This open-topped box holds an RF matching network behind a vacuum chamber and carries its return current, 16 A at 13.56 MHz. Sixty a year.

Datum: the live rod's axis at the chamber's rear wall; x right, y rearward, z up. The rod's insulator is 56 across. The wall has M6 threads at x -39 and 145, z -27 and 73. On the floor's top, z -50, stand two capacitors (M4, x ±28, 142 and 198, y 67 and 167), a motor wall (M4, x 45 and 125, y 226) and a board (M3, x 35 and 135, y 245 and 315). A leg below takes M5 at x -40, y 272 and 308. The rear holds a 16 mm jack (x 198, z 61, M3 at 14 above and below) and a 16 mm socket (x 63, z 18). An 80 mm fan (M4 on 71.5) blows in from the left at y 115, z 10. The lid's M3 screws enter both sides at y 40, 190 and 290, z 87.

The box is a conductor first, so I use 2 mm 5052 aluminium, which folds well, and leave it bare. Laser and brake put every hole in the flat blank before four walls are bent up.

It is 280 wide and 330 long, which takes in the capacitors' outer feet and the far edge of the board. The front wall is 150 high and the other three 148. The front bolts flat to the chamber with four 6.6 mm holes, so the current returns over a broad face. A 60 mm hole clears the 56 mm insulator.

The fan blows through nine slots, 4 mm wide and up to 74 long, instead of one open hole. The wavelength is 22 m, so such slots let almost no RF out.

Holes for lid, fan and board are sized for pressed-in nuts and posts, because 2 mm of aluminium holds too little thread. The leg's holes are 7 mm for M5, to take up the error of the frame below.

The model, in build123d:

```python
"""Matcher case. Its origin is under the middle of the floor; the brief's datum lies at x -85, y -165, z 52."""

from build123d import *

X, Y, Z = Vector(1, 0, 0), Vector(0, 1, 0), Vector(0, 0, 1)
BOTH = (-1, 1)
CLEAR = {3: 3.4, 4: 4.5, 5: 5.5, 6: 6.6, 8: 9}
WIDE = {3: 4, 4: 5.5, 5: 7, 6: 8, 8: 11}  # clearance holes over welded frames and across bends
CLINCH_HOLE = {3: 4.2, 4: 5.4, 5: 6.4}
SKIN = 2
CORNER_GAP = 0.3
VENT_W = 4
CHAMBER_X = -24
FLANGE_Y = -20
BORE_DEPTH = 360
WALL = 25
BACK_Y = FLANGE_Y + BORE_DEPTH + WALL
CHAMBER_BOLTS = (300, 240)
LEVEL_PITCH, WORK_GAP = 76, 48
TRAY_ZS = [-151 + k * LEVEL_PITCH for k in range(4)]
ELECTRODE_ZS = [z + WORK_GAP for z in TRAY_ZS]
BUS_X = 110
BUS_MOUNT_ZS = [30 + k * LEVEL_PITCH for k in range(3)]
*INSULATOR_AT, FEED_AT = [(-BUS_X, ELECTRODE_ZS[0] + z) for z in BUS_MOUNT_ZS]
MATCH_W = 280
MATCH_L = 330
MATCH_H = 150
CAPACITOR_X, CAPACITOR_Z, CAPACITOR_YS = 85, 52, (67, 167)
END_PLATE_TOP = 82
TERMINAL_X = 28
MATCH_X = CHAMBER_X + FEED_AT[0] + CAPACITOR_X
MATCH_SCREWS = [(x, z) for x in (-124, 60) for z in (25, 125)]
LID_SCREW_YS, LID_SCREW_Z = (40, 190, 290), 139
PARTITION_SCREW_XS = (-40, 40)
PARTITION_SCREW_Y = 226
STRAP_T = 1
STRAP_DROP = END_PLATE_TOP - CAPACITOR_Z
DETECTOR_X = CAPACITOR_X + TERMINAL_X
DETECTOR_Z = END_PLATE_TOP + STRAP_T + STRAP_DROP
DETECTOR_SCREWS = 28
SOCKET_AT = (-22, 70)
MATCH_BOARD = (110, 80)
MATCH_BOARD_Y = 280
BOARD_EDGE = 5
LEG_Y = 655
LEG_SCREWS = 36
LEG_X = CHAMBER_X - CHAMBER_BOLTS[0] / 2
MATCH_FAN_HOLES = 71.5
MATCH_FAN_Y, MATCH_FAN_Z, GRILLE_PITCH, GRILLE_SLOTS = 115, 62, 8, (36, 56, 66, 72, 74, 72, 66, 56, 36)
INTERLOCK_BOARD = (160, 80)


def at(point, z=Z, x=None):
    """A place with its own z axis, and x axis if that matters."""
    return Plane(origin=point, x_dir=x, z_dir=z).location


def corners(a, b, u=0, v=0):
    """The corners of a rectangle a x b about (u, v)."""
    return [(u + i * a / 2, v + j * b / 2) for j in BOTH for i in BOTH]


def block(x, y, z, mode=Mode.ADD):
    """A box. Each side is a pair (from, to), or a length about 0."""
    spans = [s if isinstance(s, tuple) else (-s / 2, s / 2) for s in (x, y, z)]
    with Locations(tuple((a + b) / 2 for a, b in spans)):
        Box(*(abs(b - a) for a, b in spans), mode=mode)


def rod(d, length, starts=((0, 0, 0),), along=Z, mode=Mode.ADD):
    with Locations(*[at(p, along) for p in starts]):
        Cylinder(d / 2, length, align=(Align.CENTER, Align.CENTER, Align.MIN), mode=mode)


def drill(d, depth, mouths=((0, 0, 0),), along=Z):
    rod(d, depth, mouths, along, Mode.SUBTRACT)


def outline(points, plane=Plane.XY):
    """A polygon; a third number rounds that corner."""
    with BuildSketch(plane) as sketch:
        Polygon(*[p[:2] for p in points], align=None)
        for u, v, *radius in points:
            if radius:
                fillet(sketch.vertices().sort_by_distance((u, v))[0], radius[0])
    return sketch.sketch


def prism(points, z, plane=Plane.XY, mode=Mode.ADD):
    z0, z1 = z if isinstance(z, tuple) else (-z / 2, z / 2)
    extrude(outline(points, plane.offset(z0)), z1 - z0, dir=plane.z_dir, mode=mode)


def pan(a, b, t, left=0, right=0, front=0, back=0):
    """Sheet of outside size a x b on z = 0, with flanges of these heights bent up at a radius of one thickness; neighbours close the corner between them."""
    xs = (-a / 2 + 2 * t * bool(left), a / 2 - 2 * t * bool(right))
    ys = (-b / 2 + 2 * t * bool(front), b / 2 - 2 * t * bool(back))
    block(xs, ys, (0, t))
    sides = [(left, (xs[0], ys[0]), -X, ys), (back, (xs[0], ys[1]), Y, xs), (right, (xs[1], ys[1]), X, ys), (front, (xs[1], ys[0]), -Y, xs)]
    for k, (height, start, out, span) in enumerate(sides):
        if height:
            plane, length = Plane((*start, 2 * t), out, out.cross(Z)), span[1] - span[0]
            before, after = ((t - CORNER_GAP) * bool(sides[(k + step) % 4][0]) for step in BOTH)
            with BuildSketch(plane) as bend:
                Circle(2 * t)
                Circle(t, mode=Mode.SUBTRACT)
                Rectangle(2 * t, 2 * t, align=(Align.MIN, Align.MAX), mode=Mode.INTERSECT)
            extrude(bend.sketch, length, dir=plane.z_dir)
            prism([(t, 0), (2 * t, 0), (2 * t, height - 2 * t), (t, height - 2 * t)], (-before, length + after), plane)


CAPACITOR_FEET = [(s * CAPACITOR_X + t * TERMINAL_X, y) for s in BOTH for t in BOTH for y in CAPACITOR_YS]
LEG_HOLES = [(LEG_X - MATCH_X, LEG_Y + s * LEG_SCREWS / 2 - BACK_Y) for s in BOTH]


def board_holes(size, u=0, v=0):
    """At the corners; a board of INTERLOCK_BOARD's size, which this box does not hold, has two more between them."""
    a, b = (side - 2 * BOARD_EDGE for side in size)
    return corners(a, b, u, v) + [(u, v + s * b / 2) for s in BOTH if size == INTERLOCK_BOARD]


half = MATCH_L / 2
with BuildPart() as case:
    pan(MATCH_W, MATCH_L, SKIN, MATCH_H - SKIN, MATCH_H - SKIN, MATCH_H, MATCH_H - SKIN)
    drill(60, SKIN, [(-CAPACITOR_X, -half, CAPACITOR_Z)], Y)
    drill(CLEAR[6], SKIN, [(x, -half, z) for x, z in MATCH_SCREWS], Y)
    drill(CLEAR[4], SKIN, [(x, y - half) for x, y in CAPACITOR_FEET] + [(x, PARTITION_SCREW_Y - half) for x in PARTITION_SCREW_XS])
    drill(WIDE[5], SKIN, [(x, y - half) for x, y in LEG_HOLES])
    drill(CLINCH_HOLE[3], SKIN, board_holes(MATCH_BOARD, 0, MATCH_BOARD_Y - half))
    drill(CLINCH_HOLE[3], MATCH_W, [(-MATCH_W / 2, y - half, LID_SCREW_Z) for y in LID_SCREW_YS], X)
    drill(17, SKIN, [(DETECTOR_X, half, DETECTOR_Z)], -Y)
    drill(16.4, SKIN, [(SOCKET_AT[0], half, SOCKET_AT[1])], -Y)
    drill(CLEAR[3], SKIN, [(DETECTOR_X, half, DETECTOR_Z + s * DETECTOR_SCREWS / 2) for s in BOTH], -Y)
    # the fan blows in through slots that keep the RF inside
    with BuildSketch(Plane((-MATCH_W / 2, MATCH_FAN_Y - half, MATCH_FAN_Z), Y, X)):
        for k, length in enumerate(GRILLE_SLOTS):
            with Locations((0, (k - len(GRILLE_SLOTS) // 2) * GRILLE_PITCH)):
                SlotOverall(length, VENT_W)
        with GridLocations(MATCH_FAN_HOLES, MATCH_FAN_HOLES, 2, 2):
            Circle(CLINCH_HOLE[4] / 2)
    extrude(amount=SKIN, mode=Mode.SUBTRACT)

result = case.part
```
